- The face that grippers bolt to, on the spinning output of a robot's wrist.
- Tool side: ISO 9409-1-50-4-M6. That means four M6 threads on a 50 circle, a 31.5 H7 recess, and a 6 H7 pin hole on the same circle. Gripper pilots reach 2 mm into the recess.
- Wrist side: an output 36 across with four M3 threads on a 24 circle and a 10 mm cable bore. Its end face is the datum, z toward the tool.
- The wrist's fixed flange, 64 across, lies at z = −7. The heads of its four M3 screws, on a 57 circle, stand up to z = −4. Neither must be touched.
- Torque 1.5 N m, 4 at peak; 1.5 kg in the gripper.
- Grippers are changed in the field. Wet cloths and cleaners are close by.
- 40 a year.

The standard fixes the tool side, so what remains is how the flange sits on the output and how thick it must be. It is turned from 6061 in one piece, 63 across, then drilled, and anodised against cleaners.

A 36.05 recess, 2 deep, slips over the output and centres it. The back then lies 5 clear of the fixed flange and 2 clear of the screw heads on it. The M3 screws go in from the tool side, inside the standard's recess. That recess is 6 deep: the heads take 3, the gripper's pilot 2, and 1 stays free. A floor of 4 remains between the two recesses, which makes the flange 12 thick.

Twelve also gives the M6 threads two diameters of length, which suits aluminium that is unscrewed often. They run right through, so a gripper's screws may reach 12 into them and no further: 2 past the back they strike the wrist's screw heads. The pin hole is 7 deep and blind. The 10 bore carries on the wrist's cable way.

The part in CadQuery (millimetres):

```python
"""Tool flange. Its back is z = 0 here; the output's end face, the brief's datum, lies at z = 2."""

import cadquery as cq

OUT_D = 36
OUT_PCD = 24
ACT_BORE = 10
FLANGE_D, FLANGE_T, FLANGE_PCD, FLANGE_RECESS = 63, 12, 50, 31.5  # ISO 9409-1-50-4-M6

CLEAR = {3: 3.4, 4: 4.5, 5: 5.5, 6: 6.6, 8: 9}


def tool_flange_profile():
    pilot = OUT_D + 0.05
    return [(ACT_BORE, 2), (pilot, 2), (pilot, 0.4), (pilot + 0.8, 0), (FLANGE_D - 1, 0), (FLANGE_D, 0.5), (FLANGE_D, FLANGE_T - 0.5), (FLANGE_D - 1, FLANGE_T),
            (FLANGE_RECESS + 0.8, FLANGE_T), (FLANGE_RECESS, FLANGE_T - 0.4), (FLANGE_RECESS, FLANGE_T - 6), (ACT_BORE, FLANGE_T - 6)]


top = cq.Workplane("XY", origin=(0, 0, FLANGE_T))
recess_floor = cq.Workplane("XY", origin=(0, 0, FLANGE_T - 6))

flange = (
    cq.Workplane("XZ")
    .polyline([(d / 2, z) for d, z in tool_flange_profile()])
    .close()
    .revolve(360, (0, 0, 0), (0, 1, 0))
)
flange = flange.copyWorkplane(top).polarArray(FLANGE_PCD / 2, 45, 360, 4).hole(6)
flange = flange.copyWorkplane(top).pushPoints([(0, FLANGE_PCD / 2)]).hole(6, 7)  # 6 H7, ISO 9409-1
flange = flange.copyWorkplane(recess_floor).polarArray(OUT_PCD / 2, 45, 360, 4).hole(CLEAR[3], 4)

result = flange
```
